One bracket has to do three jobs on the left of the rover's digger frame. Take heights from the side rail's centreline, sideways distances outward from its inner face, and lengths along the rail from the bracket's own middle.

The rail is 50.8 mm high with M6 holes at heights ±14. First, the bracket carries the electronics box: underside at 204, M6 hole 23.4 out, side wall 38.4 out. Second, a spring under that hole pushes up, with 250 N normally and 360 N at most. Third, an actuator pulls or pushes up to 900 N along the rail on an M8 bolt at height 46, 28 mm down the ladder, with its eye centred 21.2 out.

A 20 mm round bar crosses the bracket at height 67. It swings up 3.5° about a hinge 139 mm up the ladder at height -12.7, and must not touch. One a year.

All three loads meet on the rail's inner side, so a single bent strip takes them. It is 5 mm 5052-H32, 42 mm wide, laser cut with one bend. The top flange lies under the box and over the spring.

For the crossing bar there is a curved slot 23 mm wide, struck about the bar's own hinge, which leaves 1.5 mm on each side throughout the swing. The strip is widened along the slot, and about 20 mm of metal remains beside it. The spring acts 25.9 mm from the strip's middle, so 360 N gives 9.3 N m, or about 115 MPa there.

The actuator's bolt sits in a rounded ear 48 mm wide. Its force is 23.7 mm off the ear's middle, which makes 21.3 N m and at most 129 MPa across the bolt hole. 5052-H32 usually yields near 190 MPa, but only about 160 MPa is guaranteed. An ear 38 mm wide would reach 172 MPa and exceed that by 12 MPa; with 48 mm, a thickness of 5 mm is enough.

The model, in OpenSCAD:

```openscad
// Left upper strut.
//
// x runs up the ladder from the strip's middle, y up from the side rail's centreline, and z outward; the rail's inner face lies at z = 5.

$fn = 96;
eps = 0.01;

SIDES = [-1, 1];  // left, right
CLEAR_6 = 6.6;  // screw holes
THROUGH = 1000;
TUBE = 25.4;
CHEEK_Y = 226;
CARRIAGE_H = 16;
SHIM_T = 1;  // with the two sizes above, sets how far out the side rail lies
SLIDE_EYE_A = 288;
SLIDE_B = 46;
SIDE_H = 50.8;
SIDE_OUT = CHEEK_Y - SHIM_T - CARRIAGE_H;
SIDE_IN = SIDE_OUT - TUBE;
STRUT_T = 5;
STRUT_R = 7;
STRUT_W = 42;
STRUT_EAR_W = 48;
STRUT_BOLT_B = 14;
STRUT_FLANGE_Y = 222;
STRUT_Y = SIDE_IN - STRUT_T;
SPRING_A = 316;
SPRING_Y = 207;
HINGE_A = 455;
HINGE_B = -TUBE / 2;
HINGE_SWING = 3.5;
OUTRIGGER_D = 20;
LADDER_B = 36;
SPACER_V = 31;
SPRING_B = LADDER_B + SPACER_V;
BOX_B = 204;

ear = SLIDE_EYE_A - SPRING_A;
hinge = [HINGE_A - SPRING_A, HINGE_B];
rest = [0, SPRING_B];


function polar(r, a) = r * [cos(a), sin(a)];

// Points of an arc, without its last one.
function arc(centre, r, from, to, n = $fn / 2) =
    [for (i = [0 : n - 1]) centre + polar(r, from + (to - from) * i / n)];


// Sheet along y that is bent up at its far end; radius is the inside of the bend.
module folded_section(start, end, height, thick, radius) {
    outer = radius + thick;
    centre = [end - outer, outer];
    polygon(concat(
        [[start, 0]],
        arc(centre, outer, -90, 0),
        [[end, outer], [end, height], [end - thick, height]],
        arc(centre, radius, 0, -90),
        [[end - outer, thick], [start, thick]]
    ));
}


// Through holes square to the XY plane; depth reaches to both sides of it.
module holes(d, points, depth = THROUGH) {
    for (point = points)
        translate(point)
            cylinder(d = d, h = 2 * depth, center = true);
}


// The way of a pin from rest about hinge, counted anticlockwise.
module swing_slot(hinge, rest, swing, width) {
    reach = norm(rest - hinge);
    start = atan2(rest[1] - hinge[1], rest[0] - hinge[0]);
    from = start + min(swing, 0);
    to = from + abs(swing);
    polygon(concat(
        arc(hinge, reach + width / 2, from, to),
        arc(hinge + polar(reach, to), width / 2, to, to + 180),
        arc(hinge, reach - width / 2, to, from),
        arc(hinge + polar(reach, from), width / 2, from + 180, from + 360)
    ));
}


// A bar along y from a side rail up to the box, where it is bent outward, to +z.
module strut() {
    difference() {
        rotate([90, 0, 90])
            linear_extrude(STRUT_W, center = true)
                folded_section(-SIDE_H / 2, BOX_B, STRUT_FLANGE_Y - STRUT_Y, STRUT_T, STRUT_R);
        holes(CLEAR_6, [for (k = SIDES) [0, k * STRUT_BOLT_B]]);
        rotate([90, 0, 0])
            holes(CLEAR_6, [[0, SPRING_Y - STRUT_Y]]);
    }
}


difference() {
    union() {
        strut();
        linear_extrude(STRUT_T)
            hull()
                for (x = [ear, ear / 2])  // its other end stays within the strip
                    translate([x, SLIDE_B])
                        circle(d = STRUT_EAR_W);
        linear_extrude(STRUT_T)
            swing_slot(hinge, rest, -HINGE_SWING, STRUT_W - 1);
    }
    translate([0, 0, -eps])
        linear_extrude(STRUT_T + 2 * eps)
            swing_slot(hinge, rest, -HINGE_SWING, OUTRIGGER_D + 3);
    holes(8.2, [[ear, SLIDE_B]]);
}
```
